Each folding arm of our drone is locked by a hand lever that comes to rest alongside the arm's tube. I want a second lock on that lever: something that snaps onto the tube by itself as the lever shuts, and lets go at a deliberate pull of about 25 N.

Measure from the tube's axis. The tube is 42 mm in diameter, smooth carbon fibre. With the lever shut, its flat inner face is parallel to the tube and 28 mm from the axis. That flat is only 12 mm long, measured along the tube. Two M3 threads in that face lie 6 mm either side of the middle, in a line across the tube. The lever is about 25 mm wide there and approaches almost square to the tube.

It must survive daily use, vibration, cold mornings and spray chemicals. 2,000 a year.

A sprung clip needs a plastic that bends often without cracking, so I use unfilled, UV-stabilised acetal and not a glass-filled grade.

Two jaws wrap the tube over 240 degrees. That leaves a mouth of about 36 mm, so the 42 mm tube must push each jaw out by nearly 3 mm. In unfilled PA6, jaws 3.2 mm thick and 12 mm wide are too weak for 25 N: moist PA6 has a modulus of only about 1,000 MPa, so about 5 N spreads each jaw that far, and such a clip lets go at a pull of about 5 N. Thicker jaws alone don't cure this: dry PA6 has a modulus of about 3,000 MPa, so a clip that lets go at 25 N when moist would take about 75 N when dry, and it stiffens on cold mornings too. Acetal's modulus of about 2,700 MPa hardly changes with moisture and only a little with cold, and I make the jaws, their side walls and the back 4 mm thick. Stiffness goes with the modulus and the cube of the thickness, so the pull becomes 5 x 2.7 x (4 / 3.2)³, about 26 N; trials must confirm it, warm and cold. Lips 6 mm long flare outward by 30 degrees and lead the tube in.

The jaws spring from two side walls on a flat 4 mm back. The back stands 3 mm clear of the tube, and two low M3 button heads, 1.65 mm high, fit in that gap.

The clip is moulded along its width and fed at the edge of its back, so that no weld line crosses a jaw. The screw holes are drilled afterwards.

The model, in FreeCAD:

```python
"""Lever catch. The second lock: it snaps over the tube as the lever shuts. Drawn about the tube's axis, x along it."""

import math
import FreeCAD as App
import Part
from FreeCAD import Vector

TUBE_OFFSET = 20  # fold axis to tube axis
DRAFT = 1
LIP_FLARE = 30
TUBE_D = 42
CAM_PIN = (33, -58)
LEVER_OUTLINE = ((0, 0), (-3, 7), (24, 7, 5), (31, 13, 5), (45, 13, 2), (48, 10, 5), (63, 10, 2), (79, -9, 2), (77, -14, 2), (42, -2, 40), (2, -17, 1))
CATCH_W = 12
CATCH_WALL = 4  # in acetal, so that the catch lets the tube go at about 25 N
CATCH_WRAP = 240
CATCH_LIP = 6
CATCH_SCREW_Z = 6
X = Vector(1, 0, 0)
Y = Vector(0, 1, 0)
SIDES = (1, -1)


def sin(degrees):
    return math.sin(math.radians(degrees))


def cos(degrees):
    return math.cos(math.radians(degrees))


def tan(degrees):
    return math.tan(math.radians(degrees))


def prism(back, front, half, start, end, taper=0):
    """A block from back to front in y and half to each side in z, extruded from start to end along x."""
    sections = []
    for x, inset in ((start, 0), (end, (end - start) * tan(taper))):
        low, high, side = back + inset, front - inset, half - inset
        corners = [Vector(x, low, -side), Vector(x, high, -side), Vector(x, high, side), Vector(x, low, side)]
        sections.append(Part.makePolygon(corners + corners[:1]))
    return Part.makeLoft(sections, True, True)


def snap_section(x, r, wall, wrap, lip):
    """A ring that opens toward +y, with a flared lip at each end."""
    end = 180 - wrap / 2
    inner, outer = (Vector(0, cos(end), sin(end)) * radius for radius in (r, r + wall))
    flare = Vector(0, cos(LIP_FLARE), sin(LIP_FLARE)) * lip
    upper = [inner, inner + flare, outer + flare * 0.7, outer]
    lower = [Vector(0, p.y, -p.z) for p in reversed(upper)]
    edges = [Part.makeLine(a, b) for a, b in zip(upper, upper[1:])]
    edges.append(Part.Arc(upper[-1], Vector(0, -r - wall, 0), lower[0]).toShape())
    edges += [Part.makeLine(a, b) for a, b in zip(lower, lower[1:])]
    edges.append(Part.Arc(lower[-1], Vector(0, -r, 0), upper[0]).toShape())
    return Part.Wire(edges).translated(X * x)


def snap_ring(start, width, wall, wrap, lip):
    """A clip for the arm's tube along x, with draft inside and out."""
    shrink = width * tan(DRAFT)
    return Part.makeLoft([
        snap_section(start, TUBE_D / 2, wall, wrap, lip),
        snap_section(start + width, TUBE_D / 2 + shrink, wall - 2 * shrink, wrap, lip - shrink),
    ], True, True)


CATCH_SEAT = CAM_PIN[1] + LEVER_OUTLINE[5][1]
CATCH_BACK = -TUBE_OFFSET - CATCH_SEAT  # from the tube's axis


def lever_catch_holes():
    seat = App.Placement(Vector(0, -CATCH_BACK, 0), App.Rotation(Vector(0, 0, 1), DRAFT / 2))
    return [Part.makeCylinder(3.4 / 2, CATCH_WALL + 2, seat.multVec(Vector(0, -0.5, way * CATCH_SCREW_Z)), Y) for way in SIDES]


machined = True

lean, half = -CATCH_W / 2, CATCH_SCREW_Z + 4
catch = snap_ring(lean, CATCH_W, CATCH_WALL, CATCH_WRAP, CATCH_LIP)
catch = catch.fuse(prism(-CATCH_BACK, -TUBE_D / 2 + 2, half + CATCH_WALL, lean, -lean, taper=DRAFT / 2)).removeSplitter()
catch = catch.cut(prism(CATCH_WALL - CATCH_BACK, -TUBE_D / 2 + 5, half, lean, -lean, taper=-DRAFT / 2))
if machined:
    catch = catch.cut(lever_catch_holes())

result = catch.removeSplitter()
Part.show(result)
```
